Two servos with crossing axes form each hip and ankle of a walking robot; this side plate ties them into one block. The datum is the first servo's axis on its mounting face, with x along the case. That case has M2.5 holes at x 18 and 40, y ±17.3, and a 31 mm round boss, 2.5 mm high, at the origin. The edges of two 5 mm cross plates lie in the same plane, centred on y ±23, with M2.5 threads at x 11.5 and 47 and a projecting 2 mm dowel at x 29. A leg plate swings past 5.5 mm above the mounting face, and a yoke stands at y 27.5. The second servo can twist the block with 8 N m, shared by two such plates 41 mm apart. The yearly number is 48.

The two plates resist the twist as a couple: 8,000 / 41 = 195 N in the plane of each. That suits flat sheet, so I laser-cut the plate from 2 mm 6061-T6. On one dowel alone, 195 N over 2 × 2 mm is 49 MPa of bearing pressure.

With button heads 1.4 mm high, plate and screws take 3.4 of the 5.5 mm below the leg plate. The outline runs from x 5 to 51 and y −26.5 to 26.5, which covers the edges of both cross plates and keeps 1 mm from the yoke.

A 32 mm round relief clears the servo's boss. Eight 2.7 mm holes take the case and edge screws, and two 2.05 mm holes slip over the dowels, which set the position. A laser holds holes this small only to about 0.1 mm, too coarse for a slip of 0.05 mm, so these two are left out of the cut, then drilled and reamed to 2.05 mm in one setting. A 25 × 26 mm window removes metal between the case screws.

The part in CadQuery (millimetres):

```python
"""Block plate."""

import cadquery as cq

SHEET = 2
CLEAR = {2: 2.2, 2.5: 2.7, 3: 3.2, 4: 4.3, 5: 5.3}
DOWEL_SLIP = 2.05


class Servo:
    """Output along +z, case along +x, origin on the axis in the middle of the case."""

    def __init__(self, width, rows, track, horn):
        self.width = width
        self.rows = rows  # case holes, along the case
        self.track = track  # and across it
        self.horn = horn

    @property
    def spots(self):
        return [(x, y * self.track / 2) for x in self.rows[1:] for y in (-1, 1)]

    @property
    def socket(self):
        return (self.rows[1] + self.rows[2]) / 2


LARGE = Servo(40, (-4, 18, 40), 34.6, 28)
BOSS_RELIEF = 2
CROSS_T, CROSS_GAP, BLOCK_FROM, BLOCK_TO, BLOCK_SCREWS = 5, 0.5, 5, 51, (11.5, 47)
CROSS_X = LARGE.width / 2 + CROSS_GAP
BLOCK_HALF = CROSS_X + CROSS_T
BLOCK_SPOTS = [(x, y * (CROSS_X + CROSS_T / 2)) for x in BLOCK_SCREWS for y in (-1, 1)]
BLOCK_DOWEL = LARGE.socket
BLOCK_DOWELS = [(BLOCK_DOWEL, y * (CROSS_X + CROSS_T / 2)) for y in (-1, 1)]


def discs(diameter, spots):
    return cq.Workplane("XY").pushPoints(spots).circle(diameter / 2).extrude(SHEET)


def boss_relief(servo):
    return discs(servo.horn + 2 * BOSS_RELIEF, [(0, 0)])


def box_outline(x0, y0, x1, y1, r):
    return (
        cq.Workplane("XY")
        .center((x0 + x1) / 2, (y0 + y1) / 2)
        .rect(x1 - x0, y1 - y0)
        .extrude(SHEET)
        .edges("|Z")
        .fillet(r)
    )


plate = (
    box_outline(BLOCK_FROM, -BLOCK_HALF - 1, BLOCK_TO, BLOCK_HALF + 1, 3)
    .cut(boss_relief(LARGE))
    .cut(discs(CLEAR[2.5], LARGE.spots + BLOCK_SPOTS))
    .cut(discs(DOWEL_SLIP, BLOCK_DOWELS))
    .cut(box_outline(21, -13, 46, 13, 4))
)

result = plate
```
